- Closes the lower rear of a sprayer's body, below an opening hood.
- Heights are from the floor, widths from the centreline.
- It stands on the deck's level at 316 mm. The hood shuts on a foam strip 10 mm wide at 465 mm.
- Side walls: outer faces 260 mm out. They end 1.6 mm ahead of this part's outer face. Their own top flanges are 15 mm wide, also at 465 mm.
- A steel tube, 30 high, 15 deep and 440 mm long, is welded along the inside at 448 mm. It takes the hood lock's pull.
- Humid air, spray drift, occasional knocks.
- Needed: 50 a year.

The lock's pull goes into the tube, so this wall only has to close the body and carry the seal. DC01 of 1.5 mm is enough, and it welds to the side walls and the tube. It is laser-cut, folded, and powder-coated after welding.

The blank is the full 520 mm wide and covers the side sheets' ends. The corner seams can then be ground flush from behind.

One fold at the top gives an inward lip, 16.5 mm deep. It carries the 10 mm foam, covers the tube to within 0.1 mm of its depth, and stiffens the edge. The lip is 489 mm long and stops 0.5 mm short of the side walls' flanges, so the foam lies on one level round the corners. Small reliefs at its ends keep the bend from tearing.

Outside each relief the blank has an ear, 14 mm wide and 3 mm high, that brings the wall up to the foam at 465 mm. Without the ears the wall would end at 462 mm beside the lip, which leaves a hole 15.5 mm wide and 3 mm high under the foam on each side, and spray drift gets in. Their outer corners are rounded by 3 mm, like the bends of the side walls' flanges, so that they don't stand out. The reliefs, and the 2.1 mm slits between the ears and the side walls' flanges, are filled with seam sealer after coating, before the foam goes on.

The model, in FreeCAD:

```python
"""Body rear."""

import math

import FreeCAD as App
import Part
from FreeCAD import Vector

CHASSIS_TOP = 312
DECK_T = 4
DECK_TOP = CHASSIS_TOP + DECK_T
SKIN = 1.5  # sheet, and its inside bend radius
REAR = -495
HALF = 260
BAND_TOP = 465
BAND_LIP = 15
REAR_LIP = 16.5
SIDES = (1, -1)  # left, right


def block(xs, ys, zs):
    size = [abs(b - a) for a, b in (xs, ys, zs)]
    return Part.makeBox(*size, Vector(min(xs), min(ys), min(zs)))


r, lip_half = 2 * SKIN, HALF - BAND_LIP - 0.5

rear = block((REAR, REAR + SKIN), (-HALF, HALF), (DECK_TOP, BAND_TOP))
corners = [
    e for e in rear.Edges
    if abs(e.CenterOfMass.z - BAND_TOP) < 0.01 and abs(abs(e.CenterOfMass.y) - HALF) < 0.01
]
rear = rear.makeFillet(r, corners)  # its ears close the corners beside the lip
rear = rear.cut(block((REAR, REAR + SKIN), (-lip_half, lip_half), (BAND_TOP - r, BAND_TOP)))  # the lip's bend takes this place
for side in SIDES:  # bend reliefs
    rear = rear.cut(block((REAR, REAR + SKIN), (side * lip_half, side * (lip_half + SKIN)), (BAND_TOP - r - SKIN, BAND_TOP)))


def bend_point(radius, angle):
    """A point around the bend's axis, from the sheet (0) to the lip (90)."""
    a = math.radians(angle)
    return Vector(REAR + r - radius * math.cos(a), -lip_half, BAND_TOP - r + radius * math.sin(a))


# the lip's section, with its bend
outer = [bend_point(r, a) for a in (0, 45, 90)]
inner = [bend_point(SKIN, a) for a in (90, 45, 0)]
tip_top = Vector(REAR + REAR_LIP, -lip_half, BAND_TOP)
tip_bottom = Vector(REAR + REAR_LIP, -lip_half, BAND_TOP - SKIN)
section = Part.Wire([
    Part.Arc(*outer).toShape(),
    Part.LineSegment(outer[-1], tip_top).toShape(),
    Part.LineSegment(tip_top, tip_bottom).toShape(),
    Part.LineSegment(tip_bottom, inner[0]).toShape(),
    Part.Arc(*inner).toShape(),
    Part.LineSegment(inner[-1], outer[0]).toShape(),
])
lip = Part.Face(section).extrude(Vector(0, 2 * lip_half, 0))

result = rear.fuse(lip).removeSplitter()
Part.show(result)
```
